Our robot needs a post that lifts its satellite antenna clear of the lidar. The post stands on the sensor head's lid, and heights count from there. Its top face is at 296 mm, where an M8 stud, 16 mm long, screws in from above. At the bottom an M8 bolt comes up through the lid and enters 18 mm. A side brace is held by an M5 bolt that crosses the post at 31 mm. Between 246 and 272 mm a clamped bracket for a radio aerial grips the post and must not twist round it.

The antenna can take a knock of 50 N from any side, as high as 388 mm. The post lives outdoors, in rain and sun, and shakes with the machine. Keep it light. One per robot makes 20 a year.

Flat sides solve two things at once: the clamped bracket cannot twist, and the brace lies flush. So I saw the post from square bar, 15.875 mm, in 6061-T6 aluminium, which weighs 0.2 kg and stands the weather.

The knock gives 50 N × 388 mm = 19.4 N m at the foot. There the section is weakened by the M8 thread and keeps about 640 mm³ of modulus, so it sees 30 MPa. The brace's hole leaves about 435 mm³ for 17.9 N m, or 41 MPa. A knock toward a corner raises the higher one to about 50 MPa, still far below the alloy's yield. The foot's edge is 7.9 mm from the bolt, which adds up to 2.4 kN of pull; an M8 bolt carries that easily.

Both ends are tapped M8, 20 mm deep, enough for the 18 mm bolt below and the 16 mm stud above. One 5.5 mm hole crosses the post at 31 mm for the brace. No other machining is needed.

CAD program (build123d, mm):

```python
"""Mast."""

import math
from functools import cache
from build123d import *

PITCH = {3: 0.5, 4: 0.7, 5: 0.8, 6: 1, 8: 1.25, 10: 1.5, 12: 1.75, 16: 2, 20: 2.5}  # ISO coarse threads
CLEAR = {3: 3.4, 4: 4.5, 5: 5.5, 6: 6.6, 8: 9, 10: 11, 12: 13.5}  # clearance holes
MAST = 15.875
MAST_L = 296
BRACE_BOLT_Z = 31
UP = (0, 0, 1)
DOWN = (0, 0, -1)
RIGHT = (1, 0, 0)
AHEAD = (0, 1, 0)


def on(point, way=UP, across=None):
    """The place at point whose z points along way."""
    across = across or (AHEAD if abs(way[0]) > 0.9 else UP if way[0] and not way[2] else RIGHT)
    return Plane(origin=point, x_dir=across, z_dir=way).location


def turned(profile, mode=Mode.ADD):
    """Revolves an outline of (diameter, z) corners about z."""
    with BuildSketch(Plane.XZ) as section:
        Polygon(*[(d / 2, z) for d, z in profile], align=None)
    revolve(section.sketch, Axis.Z, mode=mode)


def pierce(d, points, way=UP, reach=10):
    """Holes through a wall that lies within reach of the points."""
    with Locations(*[on((*p, 0)[:3], way) for p in points]):
        Cylinder(d / 2, 2 * reach, mode=Mode.SUBTRACT)


def drill_depth(size, depth):
    """A blind thread is drilled three pitches deeper."""
    return depth + 3 * PITCH[size]


def tap(size, depth, points, way=UP):
    """Blind tapped holes whose mouths look along way."""
    core, floor = size - PITCH[size], -drill_depth(size, depth)
    with BuildPart() as hole:
        turned([(0, 0), (size, 0), (size, -depth), (core, -depth), (core, floor), (0, floor - core / 2 * math.tan(math.radians(20)))])
    with Locations(*[on((*p, 0)[:3], way) for p in points]):
        add(hole.part, mode=Mode.SUBTRACT)


MAST_THREAD = 20


@cache
def make_mast():
    with BuildPart() as mast:
        with BuildSketch():
            Rectangle(MAST, MAST)
        extrude(amount=MAST_L)
        tap(8, MAST_THREAD, [(0, 0, 0)], DOWN)
        tap(8, MAST_THREAD, [(0, 0, MAST_L)])
        pierce(CLEAR[5], [(0, 0, BRACE_BOLT_Z)], RIGHT)
    return mast.part


result = make_mast()
```
